Upper cover of a ceiling-height patient hoist. It hides the winch and keeps hands and dust out; it carries no load. Datum: the middle of its rim plane, heights upward.

- The rim meets a rubber strip and a lower cover, 286 mm in x and 400 mm in y with 125 mm corners.
- It rests on a steel frame top 60 mm up, spanning x = −45 to 55 and y = ±47, with M4 threads at x = −26 and 40, y = ±31.
- A 25 mm steel hanger rises through the middle. A 2.5 mm sensor lead enters at x = 93, y = −85 through a grommet for a 14 mm hole.
- Inside, batteries reach 30 mm up over x = ±89, y = −55 to −125. A circuit board reaches 31 mm up at y = −145, x = ±75.
- Another housing hangs 69 mm up.
- Flame-retardant, wiped with disinfectant, seen from below by children. 60 a year, no injection mould.

A large, shallow, unloaded cover at 60 a year suits vacuum forming over a simple mould, in flame-retardant ABS with a 2.5 mm wall. The shape has to leave that mould, so no wall is upright for long: the sides lean in 6 mm over the first 20 mm, then curve over to a crown 62.5 mm high. Rounding this way also avoids sharp corners, where the sheet would thin.

The crown's inside lies 60 mm up, flat on the steel frame, so four screws through 4.5 mm holes hold the cover without bosses or inserts. Its top leaves 6.5 mm below the housing above, enough for the screw heads. The curve stays outside the batteries and the board.

The openings are drilled after forming: 26 mm for the hanger, and 14 mm through the sloping side for the lead's grommet.

CAD program (FreeCAD, mm):

```python
"""Hoist top."""

import FreeCAD as App
import Part
from FreeCAD import Vector
from math import cos, radians, sin, sqrt

BOTH = (-1, 1)
CLEAR = {3: 3.4, 4: 4.5, 5: 5.5, 6: 6.6, 8: 9, 10: 11, 12: 13.5}  # ISO 273, medium

SHELL_WALL = 2.5
CELL_LEAD_AT = (93, -85)
HOIST_PLAN = (286, 400, 125)
HOIST_SECTIONS = ((0, 0, 0), (20, 6, 24), (40, 23, 52), (54, 48, 70), (62.5, 82, 90))  # height over the rim, how far in, slope of the normal
HOIST_SCREWS = [(x, k * 31) for x in (-26, 40) for k in BOTH]


def plan_sketch(plan, inset, z=0):
    """A rounded rectangle, so far inside a plan of (length, width, radius)."""
    x, y, r = plan[0] / 2 - inset, plan[1] / 2 - inset, plan[2] - inset
    m = r * (1 - sqrt(0.5))

    def line(a, b):
        return Part.LineSegment(Vector(*a, z), Vector(*b, z)).toShape()

    def arc(a, b, c):
        return Part.Arc(Vector(*a, z), Vector(*b, z), Vector(*c, z)).toShape()

    return Part.Wire([
        line((x, -y + r), (x, y - r)),
        arc((x, y - r), (x - m, y - m), (x - r, y)),
        line((x - r, y), (-x + r, y)),
        arc((-x + r, y), (-x + m, y - m), (-x, y - r)),
        line((-x, y - r), (-x, -y + r)),
        arc((-x, -y + r), (-x + m, -y + m), (-x + r, -y)),
        line((-x + r, -y), (x - r, -y)),
        arc((x - r, -y), (x - m, -y + m), (x, -y + r)),
    ])


def through_top(height, *holes, depth=SHELL_WALL + 2):
    return [Part.makeCylinder(d / 2, depth, Vector(x, y, height - depth)) for d, points in holes for x, y in points]


def hoist_body(inset):
    """The solid inside one shell's skin, or so far under it."""
    sections = [plan_sketch(HOIST_PLAN, step + inset * cos(radians(slope)), z - inset * sin(radians(slope))) for z, step, slope in HOIST_SECTIONS]
    return Part.makeLoft(sections, True, False, False, 8)


HOIST_CROWN = HOIST_SECTIONS[-1][0]
HOIST_TOP_HOLES = through_top(HOIST_CROWN, (CLEAR[4], HOIST_SCREWS), (26, [(0, 0)])) + through_top(HOIST_CROWN, (14, [CELL_LEAD_AT]), depth=18)

shell = hoist_body(0).cut(hoist_body(SHELL_WALL))
for hole in HOIST_TOP_HOLES:
    shell = shell.cut(hole)

result = shell
Part.show(result)
```
